Loose steel plates weigh down a robot stand, and posts keep them in place.

- Two posts hold each stack of six plates. Each plate is 30 mm thick and weighs 20.7 kg, with 37 mm holes for the posts.
- Leave room for two more plates, for customers with heavier tools.
- One person drops the plates on by hand, from above.
- The post stands on a 20 mm foot plate with a countersunk hole from below for an M10 × 35 screw.
- A push-in cap with a 10 mm stem, 8 mm long, closes the top.
- The stand slides on its floor pads at a friction of 0.4. With eight plates in each stack, the arm and its load, it weighs about 500 kg, so a knock on a stack can push with 0.4 of that weight before the stand slides.
- The hall is dry and dusty. 3,200 posts a year.

A plain round bar is enough. At 30 mm it leaves 3.5 mm all round in the plates' holes, so a 20.7 kg plate drops on without being lined up exactly.

Six plates are 180 mm high and eight are 240 mm. The post is 305 mm long, so it still guides the last plate before that lands.

A knock on the top one of eight plates gives 0.4 × 500 kg × 9.81 = 1,960 N, or 980 N per post at 225 mm height. That is 220 N m at the foot and 83 MPa in the bar, which yields at 235 MPa. It pulls on the M10 screw with about 15 kN, and even in class 8.8 that yields only at about 30 kN.

The bar is bright S235, sawn to length, drilled and painted. The lower end has an M10 thread 20 mm deep, which takes the 15 mm of screw that comes through the foot. The top has a 10 mm hole for the cap, and an 8 mm cross hole lies 28 mm below the top.

The part in CadQuery (millimetres):

```python
"""Ballast post."""

import cadquery as cq

PITCH = 1.5
POST_R = 15
POST_LONG = 305

result = (
    cq.Workplane("XY")
    .circle(POST_R)
    .extrude(POST_LONG)
    # A blind thread is drilled three pitches deeper.
    .faces("<Z").workplane(origin=(0, 0, 0)).hole(10, 20)
    .faces("<Z").workplane(origin=(0, 0, 0)).hole(10 - PITCH, 20 + 3 * PITCH)
    .faces(">Z").workplane(origin=(0, 0, POST_LONG)).hole(10, 10)
)

cross_hole = (
    cq.Workplane("XZ", origin=(0, 0, POST_LONG - 28))
    .circle(8 / 2)
    .extrude(2 * POST_R, both=True)
)
result = result.cut(cross_hole)
```
